- Seven cables and air tubes, a bundle of 15 mm, pass up through the hollow turning drive of a wafer robot. This part stands still in the drive and keeps them off its spinning bore.
- Datum: the turning axis, and the part's lower end at z 0.
- Holder: a slit clamp eye of 18.1 mm bore grips it from z 0 to 12.
- Drive: a 21 mm bore from z 51 to 112 turns at up to 270°/s × 50 = 2,250 rpm. A 22 mm hole follows up to z 126 and turns with the column.
- Cable hub: an 18.1 mm socket, 14 mm deep, whose shoulder lies at z 200. Two M4 set screws in the hub, square to each other at z 193, press on the part. The cables leave the hub sideways between z 230 and 254. The part carries this hub and keeps it from turning.
- It must never touch the drive when the cables push the hub sideways.
- The cables are drawn in over both ends.
- Clean room, 15 to 40 °C, 300 a year.

There are 21 mm of spinning bore outside and 15 mm of cables inside, so the wall has to be thin and stiff. A stock stainless tube of 18 x 1 mm leaves 1.5 mm to the drive all round and 0.5 mm round the bundle. With a 2 mm wall the bore would be 14 mm, and the bundle wouldn't go in.

Only the lowest 12 mm are clamped, so the rest stands free. The cables push the hub at about z 242, 42 mm above the tube's upper end. A push of 10 N there moves that end by 10 × (188³ / 3 + 42 × 188² / 2) / (193,000 × 1,936) = 0.08 mm, far less than the gap to the drive.

The length is 200 mm, from the bottom of the holder to the hub's shoulder. Drawn tube is sawn and faced to length. Both inner edges get a 0.5 mm chamfer, so that cables drawn in don't scrape on a sharp mouth.

CAD program (CadQuery, mm):

```python
"""Loom tube. Carries the cable hub, and keeps the cables off the drive's spinning bore."""

import cadquery as cq

EDGE = 0.5
LOOM_TUBE_D = 18
LOOM_TUBE_WALL = 1
LOOM_TUBE_L = 200


def tube(d, bore, length):
    return cq.Workplane("XY").circle(d / 2).circle(bore / 2).extrude(length)


result = (
    tube(LOOM_TUBE_D, LOOM_TUBE_D - 2 * LOOM_TUBE_WALL, LOOM_TUBE_L)
    .edges("%CIRCLE")
    .edges(cq.selectors.RadiusNthSelector(0))
    .chamfer(EDGE)
)
```
